A servo motor at the back of a robot's gear case must drive a 90-tooth wheel of module 2, whose axis is 116 mm from the motor's. Measured from the motor's flange, that wheel lies at 90 to 106 mm, while the 24 mm motor shaft has its shoulder at 8 and ends at 45, with an 8 × 7 × 25 key and an M8 end thread. A 35 × 47 × 7 ball bearing waits in the case at 114 to 121 mm, and behind it a 42 mm recess, to 133 mm, leaves room for a screw's head. The pinion goes in with the motor, past another wheel, 174 mm across, on the driven wheel's axis at 60 to 78 mm. It passes 22.5 N·m at peak and 3,640 rpm, in grease. Volume: 3,000 a year.

The mesh lies some 50 mm beyond the end of the motor shaft, so this pinion is a long sleeve with teeth near its far end. The centre distance gives 26 teeth. Their tips are 56 mm across and pass the other wheel's with 116 − 28 − 87 = 1 mm to spare.

The tooth force is 22.5 / 0.026 = 870 N. Hung from the motor alone, it would bend the shaft and tilt the teeth. So the sleeve ends in a 34.98 mm nose that runs in the case's bearing and can slide into it. The 38.5 mm hub behind the nose stops 0.5 mm short of the bearing and keeps it in its seat.

The teeth are 18 mm wide, 1 mm past the wheel on each side. A 24 mm bore with a keyway runs right through, so one long screw, with a washer across the nose's end, can draw the sleeve home. It is turned from 16MnCr5 bar, broached, hobbed, case-hardened and ground.

The model, in CadQuery:

```python
"""J4 pinion."""

import math
import cadquery as cq

FLOAT = 0.02  # a bearing ring that may slide, on its diameter
SHAFT, SHOULDER = 24, 8
KEY = (8, 7, 25, 4)  # DIN 6885: width, height, length, depth in the shaft
PLATE_X = (112, 135)
WRIST_MODULE, WRIST_TEETH = 2, 26  # the J4 pinion goes in past the J5 gear's tips
PINION_BEARING_X = 226
PRESSURE, BACKLASH = 20, 0.12


def half_tooth(module, teeth, radius):
    """Half the angle of an involute tooth at that radius, in radians."""
    pitch, alpha = module * teeth / 2, math.radians(PRESSURE)
    here = math.acos(min(pitch * math.cos(alpha) / radius, 1))
    return (math.pi * module / 2 - BACKLASH / 2) / (2 * pitch) + math.tan(alpha) - alpha - math.tan(here) + here


def keyway_top(bore, key):
    return bore / 2 + key[1] - key[3] + 0.3


PINION_NOSE = (35 - FLOAT, PINION_BEARING_X - 0.5 - PLATE_X[0], PINION_BEARING_X + 7 - PLATE_X[0])  # the J4 pinion's nose runs in a bearing of its own, which its hub keeps in the seat
rim = (107 - 18, 107)  # from, to
hubs = (40, 38.5)
lead = 0.5

pitch = WRIST_MODULE * WRIST_TEETH / 2
tip = pitch + WRIST_MODULE
root, past = pitch - 1.25 * WRIST_MODULE, pitch + 1.1 * WRIST_MODULE
foot = max(root + 0.3, pitch * math.cos(math.radians(PRESSURE)))


def flank(tooth, side, radius):
    angle = 2 * math.pi * tooth / WRIST_TEETH + side * half_tooth(WRIST_MODULE, WRIST_TEETH, radius)
    return (radius * math.cos(angle), radius * math.sin(angle))


# The turned blank, with a lead-in at each end
bore_r, nose_r = SHAFT / 2, PINION_NOSE[0] / 2
z0, z1 = SHOULDER, PINION_NOSE[2]
blank = (
    cq.Workplane("XZ")
    .polyline([
        (hubs[0] / 2 - lead, z0),
        (hubs[0] / 2, z0 + lead),
        (hubs[0] / 2, rim[0]),
        (tip, rim[0]),
        (tip, rim[1]),
        (hubs[1] / 2, rim[1]),
        (hubs[1] / 2, PINION_NOSE[1]),
        (nose_r, PINION_NOSE[1]),
        (nose_r, z1 - lead),
        (nose_r - lead, z1),
        (bore_r + lead, z1),
        (bore_r, z1 - lead),
        (bore_r, z0 + lead),
        (bore_r + lead, z0),
    ])
    .close()
    .revolve(360, (0, 0, 0), (0, 1, 0))
)

# The spaces between the teeth
space = (
    cq.Workplane("XY", origin=(0, 0, rim[0]))
    .moveTo(*flank(0, 1, root))
    .lineTo(*flank(0, 1, foot))
    .threePointArc(flank(0, 1, pitch), flank(0, 1, past))
    .lineTo(*flank(1, -1, past))
    .threePointArc(flank(1, -1, pitch), flank(1, -1, foot))
    .lineTo(*flank(1, -1, root))
    .close()
    .extrude(rim[1] - rim[0])
    .val()
)
spaces = cq.Workplane("XY").polarArray(0, 0, 360, WRIST_TEETH).eachpoint(lambda loc: space.moved(loc))

keyway = cq.Workplane("XY", origin=(0, 0, z0)).box(
    keyway_top(SHAFT, KEY), KEY[0], z1 - z0, centered=(False, True, False)
)

result = blank.cut(spaces).cut(keyway)
```
